In the side of a welding robot's wrist is a hatch through which a drive belt is inspected and changed. This part closes it. Datum: midway between the two upper screws.

- Three M3 threads in a flat seat, right through the wall into the drive's room: 26.5 mm to each side at the datum's height, and one 32 mm below it.
- The hatch spans 21.5 mm to each side, and from the datum's height to 24 mm below.
- The wrist turns against the forearm about an axis 53 mm above and 8.5 mm to one side. Stay at least 47 mm from that axis.
- The housing ends on a 41 mm radius about a point 5 mm below the datum.
- Keep out spatter and dust (IP54). It is removed now and then, with a hexagon key.
- 400 a year; no load but its own weight.

With no load to carry, a flat plate will do. I choose 2 mm aluminium 5052, laser cut and painted. It lies on sealant, which closes the joint without a groove in the housing.

The outline follows the screws. It is 62 mm wide at the top and narrows downward, with 27 mm corners that keep it well inside the housing's edge. The top edge is the tight one. It stands 5 mm above the screws, which covers the hatch by 5 mm and still stays 48 mm from the turning axis. At the sides and below, the overlap is larger.

Three screws are enough for so small a plate: two beside the hatch's upper edge, and one under its middle. Their holes are 3.4 mm. The threads are open to the drive's room, so the screws go in with sealant too.

CAD program (OpenSCAD, mm):

```openscad
// Belt lid. The origin is on the wrist's turning axis, with y up and the seat at z = 0; the brief's datum is at (8.5, -53).

$fn = 96;

M3_CLEAR = 3.4;

BELT_LID = [[-23, -48, 5], [-19, -90, 27], [36, -90, 27], [40, -48, 5]];
BELT_LID_T = 2;
BELT_LID_SCREWS = [[-18, -53], [35, -53], [8.5, -85]];

function polar(radius, angle, at = [0, 0]) = at + radius * [cos(angle), sin(angle)];

// The outline of a counter-clockwise convex polygon whose corners [a, b, radius] are rounded.
function rounded(points) = [
    for (i = [0 : len(points) - 1])
        let (
            n = len(points),
            before = points[(i + n - 1) % n],
            corner = points[i],
            after = points[(i + 1) % n],
            r = corner[2],
            came = atan2(corner[1] - before[1], corner[0] - before[0]),
            goes = atan2(after[1] - corner[1], after[0] - corner[0]),
            turn = (goes - came + 540) % 360 - 180,
            centre = polar(r / cos(turn / 2), came + turn / 2 + 90, [corner[0], corner[1]]),
            steps = ceil($fn * turn / 360)
        )
        for (k = [0 : steps])
            polar(r, came - 90 + turn * k / steps, centre)
];

module lid_sketch(outline, holes) {
    difference() {
        polygon(rounded(outline));
        for (p = holes)
            translate(p) circle(d = M3_CLEAR);
    }
}

linear_extrude(BELT_LID_T)
    lid_sketch(BELT_LID, BELT_LID_SCREWS);
```
